Tank, battery and nozzles of a petrol pressure washer ride on one removable shelf between the cage's sides. Datum: the line between two 31.75 mm posts at y = ±260; x runs rearward, heights are from the shelf's underside.

- It hangs on two side plates, outer faces 523.4 mm apart, by M8 bolts at x = -205 and -38, 158 mm up.
- Plastic fuel tank: x = 16 to 292, y = ±165, widening to ±209 from x = 60 to 246. Four M6 screws from below at x = 70 and 240, y = ±120. Its outlet at (50, 78) has a 22 mm flange. It swells in petrol. Full: about 17 kg.
- Battery box, 144 x 236 mm, about 10 kg: M6 screws at x = -118 and -22, y = -98 and 70.
- Five nozzles in grommets for 19 mm holes, reachable from the side at y < 0; heads 26 mm wide.
- A 90 mm rail and four ribs stiffen it underneath.

The shelf must hang from the sides yet pass between the posts. I cut it from 3.42 mm mild steel by laser and fold it, so no press tool is needed. The rail and ribs are welded on before powder coating.

Two side walls, 178 mm high, rise ahead of the posts and carry the M8 holes. Behind them the floor narrows to 428 mm, against 488 mm clear between the posts, and still extends 5 mm beyond the tank's wide part. A 60 mm lip closes the rear, 4.6 mm behind the tank.

The tank's screws get slots of 14 x 8 mm, each pointing at the tank's middle, so it can swell without straining its fixings. A 32 mm hole clears the fuel outlet.

The near wall doubles as the nozzle panel. Its five 19 mm holes stand 38.5 mm apart, which leaves 12.5 mm between the heads for fingers.

The part in CadQuery (millimetres):

```python
"""Shelf."""

from math import atan2, degrees, sqrt
import cadquery as cq

BOTH = (-1, 1)
SHEET, BEND = 3.42, 3.5  # 10 gauge and its inner radius
FOLD = SHEET + BEND
CLEAR = {6: 6.6, 8: 9, 10: 11, 12: 13.5}
SIDE = 260
SHELF_Z, SHELF_X, SHELF_TOP, LIP_X, LIP = 660, (-225, -20), 838, 300, 60
SHELF_HALF = SIDE + 1.5 * SHEET
SHELF_BOLTS = [(-205, 818), (-38, 818)]
NOZZLES, NOZZLE_HOLE = [(-192 + 38.5 * i, 717) for i in range(5)], 19
TANK_X = (16, 292)
TANK_HALF = 165
WING_X, WING_HALF = (60, 246), 209
TANK_SCREWS, TANK_SLOT = [(x, s * 120) for x in (70, 240) for s in BOTH], (14, 8)  # the slots let the tank swell in petrol
FUEL_OUTLET = (50, 78)
BOX_AT = (-70, -14)
BOX_SCREWS = [(a * 48, b * 84) for a in BOTH for b in BOTH]


def flange(workplane, length, height):
    """A bend and its leg, on an edge of a plate's outer face."""
    c = sqrt(0.5)
    return (
        workplane.moveTo(0, 0)
        .threePointArc((FOLD * c, FOLD * (1 - c)), (FOLD, FOLD))
        .lineTo(FOLD, height)
        .lineTo(BEND, height)
        .lineTo(BEND, FOLD)
        .threePointArc((BEND * c, FOLD - BEND * c), (0, SHEET))
        .close()
        .extrude(length)
    )


x0, x1, half, lip = *SHELF_X, SHELF_HALF - FOLD, LIP_X - FOLD
edge = [(x0, half), (x1, half), (x1, WING_HALF + 5), (WING_X[1] + 5, WING_HALF + 5), (WING_X[1] + 5, TANK_HALF), (lip, TANK_HALF)]

# Floor
shelf = (
    cq.Workplane("XY")
    .polyline([(x, -y) for x, y in edge] + edge[::-1])
    .close()
    .extrude(SHEET)
    .edges("|Z")
    .edges(cq.selectors.BoxSelector((x0 + 1, 1 - half, -1), (lip - 1, half - 1, SHEET + 1)))
    .fillet(10)
)
for x, y in TANK_SCREWS:
    angle = degrees(atan2(y, x - sum(TANK_X) / 2))
    shelf = shelf.cut(cq.Workplane("XY").center(x, y).slot2D(*TANK_SLOT, angle).extrude(SHEET))
shelf = shelf.cut(
    cq.Workplane("XY")
    .pushPoints([(BOX_AT[0] + x, BOX_AT[1] + y) for x, y in BOX_SCREWS])
    .circle(CLEAR[6] / 2)
    .extrude(SHEET)
)
shelf = shelf.cut(cq.Workplane("XY").center(*FUEL_OUTLET).circle(16).extrude(SHEET))

# Sides and rear lip
side = flange(cq.Workplane("YZ", origin=(x0, half, 0)), x1 - x0, SHELF_TOP - SHELF_Z)
front = flange(cq.Workplane("XZ", origin=(lip, TANK_HALF, 0)), 2 * TANK_HALF, LIP)
shelf = shelf.union(side).union(side.mirror("XZ")).union(front)

# Bolt holes through both sides, nozzle holes through one
shelf = shelf.cut(
    cq.Workplane("XZ", origin=(0, SHELF_HALF, 0))
    .pushPoints([(x, z - SHELF_Z) for x, z in SHELF_BOLTS])
    .circle(CLEAR[8] / 2)
    .extrude(2 * SHELF_HALF)
)
shelf = shelf.cut(
    cq.Workplane("XZ", origin=(0, SHEET - SHELF_HALF, 0))
    .pushPoints([(x, z - SHELF_Z) for x, z in NOZZLES])
    .circle(NOZZLE_HOLE / 2)
    .extrude(SHEET)
)

result = shelf
```
